- A fixed figure who sits in the open cockpit of a small wooden push car and reads as a person at a glance.
- Heights are from the floor of his socket in the pine body. The socket is round, 15 mm across and flat-bottomed, and its wall is 10 mm high at the lowest point.
- The car's deck is at 20 mm. His whole head should show above it.
- The carton's lid allows 46 mm.
- Children will pick the car up by his head: 90 N upward or sideways, and a twist of 0.34 N m, must neither snap him nor pull him out.
- Indoor toy, sometimes wet, sometimes chewed.
- 5,000 a year.

Everything about him is round, so he can be turned from maple rod in one cycle, then tumbled and varnished with the foot left bare for glue.

The foot is 14.9 mm across, for a thin glue line in the 15 mm socket, with a 0.6 mm chamfer to lead it in. About 8.8 mm of it is at full diameter, giving 411 mm² of glue: 0.22 MPa under the 90 N pull and 0.11 MPa under the twist.

Above the foot the body tapers at 20° a side to the neck, with the shoulder blended at 12 mm radius. The head is a 15 mm ball whose underside is at 21.5 mm, clear of the deck, and he stands 36.5 mm tall.

The neck is where he would snap. A 2 mm root radius leaves it 7.8 mm thick, and 90 N sideways at the head's centre bends it at 14 MPa, which maple stands; the socket needs testing.

CAD program (FreeCAD, mm):

```python
"""Driver."""

import FreeCAD as App
import Part
from FreeCAD import Vector
from math import atan2, cos, hypot, pi, radians, sin, sqrt, tan

GLUE_PLAY = 0.1
LEAD_IN = 0.6  # chamfer on every glued end
SOCKET_D = 15
DRIVER_H = 36.5
HEAD_D = 15
NECK_R = 2  # the root under the head
FLARE_ANGLE = 20
SHOULDER_R = 12
FOOT_D = SOCKET_D - GLUE_PLAY
FOOT_H = 11.5


def driver_profile():
    """Half of the driver's section: a round foot, flared shoulders and a ball head."""
    foot_r, head_r = FOOT_D / 2, HEAD_D / 2
    head_z = DRIVER_H - head_r
    flare = radians(FLARE_ANGLE)
    flare_top_r = foot_r - (head_z - FOOT_H) * tan(flare)

    # the shoulder arc starts and ends this far from the corner
    shoulder = SHOULDER_R * tan(flare / 2)
    shoulder_x = foot_r - SHOULDER_R
    shoulder_z = FOOT_H - shoulder

    # centre of the neck arc, tangent to the flare and to the ball
    across = flare_top_r * cos(flare) + NECK_R
    along = sqrt((head_r + NECK_R) ** 2 - across**2)
    neck_x = across * cos(flare) + along * sin(flare)
    neck_z = head_z + across * sin(flare) - along * cos(flare)
    to_ball = head_r / hypot(neck_x, neck_z - head_z)
    neck_mid = (pi + flare + atan2(head_z - neck_z, -neck_x)) / 2

    base = Vector(0, 0, 0)
    chamfer_start = Vector(foot_r - LEAD_IN, 0, 0)
    chamfer_end = Vector(foot_r, 0, LEAD_IN)
    shoulder_start = Vector(foot_r, 0, shoulder_z)
    shoulder_mid = Vector(
        shoulder_x + SHOULDER_R * cos(flare / 2), 0, shoulder_z + SHOULDER_R * sin(flare / 2)
    )
    shoulder_end = Vector(
        foot_r - shoulder * sin(flare), 0, FOOT_H + shoulder * cos(flare)
    )
    neck_start = Vector(neck_x - NECK_R * cos(flare), 0, neck_z - NECK_R * sin(flare))
    neck_middle = Vector(neck_x + NECK_R * cos(neck_mid), 0, neck_z + NECK_R * sin(neck_mid))
    neck_end = Vector(neck_x * to_ball, 0, head_z + (neck_z - head_z) * to_ball)
    top = Vector(0, 0, DRIVER_H)

    edges = [
        Part.LineSegment(base, chamfer_start).toShape(),
        Part.LineSegment(chamfer_start, chamfer_end).toShape(),
        Part.LineSegment(chamfer_end, shoulder_start).toShape(),
        Part.Arc(shoulder_start, shoulder_mid, shoulder_end).toShape(),
        Part.LineSegment(shoulder_end, neck_start).toShape(),
        Part.Arc(neck_start, neck_middle, neck_end).toShape(),
        Part.Arc(neck_end, Vector(head_r, 0, head_z), top).toShape(),
        Part.LineSegment(top, base).toShape(),
    ]
    return Part.Face(Part.Wire(edges))


result = driver_profile().revolve(Vector(0, 0, 0), Vector(0, 0, 1), 360)
Part.show(result)
```
